- One sheet of a magnet rotor's core. 224 a motor, 1,120,000 a year; separate end sheets close each pack.
- The core is four packs, each 28.5 long, handled and pressed on as solid blocks.
- Shaft: 23.08 over a knurl, with one 4 mm key standing to 13.0 radius from the axis.
- Magnets: six round the core, each a 50° arc, 17.7 inner radius, 3 thick, glued with 0.05 of glue. They need even spacing.
- Each pack's magnets must sit 5° round from the pack before, on the same key.
- About 1.7 mWb leaves each pole.
- Every sheet should come from one tool.

One key and four angles: I put four notches in every sheet, at 5°, 60°, 175° and 230°. Counted from the nearest pole they lie 5° apart, so turning a pack to its next notch gives the step. They all sit near pole centres, where the core carries least flux round the shaft.

The sheet is 0.5 M400-50A, stamped and stacked in the die. Four pegs, 2 across, are half-sheared 0.25 out of each sheet and press into the pits of the next. That makes a solid pack without welding.

The outside is 35.3, which leaves the glue its 0.05. Six nibs, 2.8 wide and 0.6 high, space the magnets in gaps of about 3.1. Half a pole's flux through 6.15 of steel over the 114 mm core gives about 1.2 T. The bore is 23, pressed on the knurl, and the notches are 4.1 wide for an easy fit on the key.

The model, in build123d:

```python
"""Rotor lamination."""

from math import cos, radians, sin
from build123d import *

DIAGONALS = (45, 135, 225, 315)
SHEET_T = 0.5
SLOTS = 18
SLOT_PITCH = 360 / SLOTS
POLES = 6
MAGNET_RINGS = 4
SKEW_STEP = SLOT_PITCH / MAGNET_RINGS
ROTOR_D = 42
BANDAGE_T = 0.3
MAGNET_T = 3
GLUE_T = 0.05
CORE_D = ROTOR_D - 2 * (BANDAGE_T + MAGNET_T + GLUE_T)
CORE_BORE = 23
NIB_W = 2.8
NIB_H = 0.6
PEG_D, PEG_H, PEG_PRESS, PEG_CIRCLE, PEG_ANGLES = 2, 0.25, 0.02, 29.5, (30, 120, 210, 300)  # half-sheared; they lock the sheets into packs in the die
CORE_NOTCH_W, CORE_NOTCH_TO, CORE_NOTCH_R = 4.1, 13.3, 0.3
CORE_NOTCHES = [360 * pole / POLES - SKEW_STEP * (k - 1) for k, pole in enumerate((0, 1, 3, 4))]  # each pack takes the key in the next notch, which sets the skew


def polar(radius, angle):
    return radius * cos(radians(angle)), radius * sin(radians(angle))


def on_circle(diameter, angles=DIAGONALS):
    return [polar(diameter / 2, a) for a in angles]


def discs(diameter, places, plane):
    with BuildSketch(plane) as circles:
        with Locations(*places):
            Circle(diameter / 2)
    return circles.sketch


def front_face(z):
    return Plane.XY.offset(z)


def rotor_outline():
    with BuildSketch() as outline:
        Circle(CORE_D / 2)
        with PolarLocations(CORE_D / 2, POLES, 180 / POLES):
            Rectangle(2 * NIB_H, NIB_W)  # they space the magnets
        Circle(CORE_BORE / 2, mode=Mode.SUBTRACT)
        for angle in CORE_NOTCHES:
            with PolarLocations(CORE_NOTCH_TO - CORE_NOTCH_W / 2, 1, angle):
                RectangleRounded(CORE_NOTCH_W, CORE_NOTCH_W, CORE_NOTCH_R, mode=Mode.SUBTRACT)
    return outline.sketch


pegs = on_circle(PEG_CIRCLE, PEG_ANGLES)
with BuildPart() as lamination:
    extrude(rotor_outline(), amount=SHEET_T)
    extrude(discs(PEG_D + PEG_PRESS, pegs, front_face(SHEET_T)), amount=PEG_H)
    extrude(discs(PEG_D, pegs, front_face(0)), amount=PEG_H, mode=Mode.SUBTRACT)

result = lamination.part
```
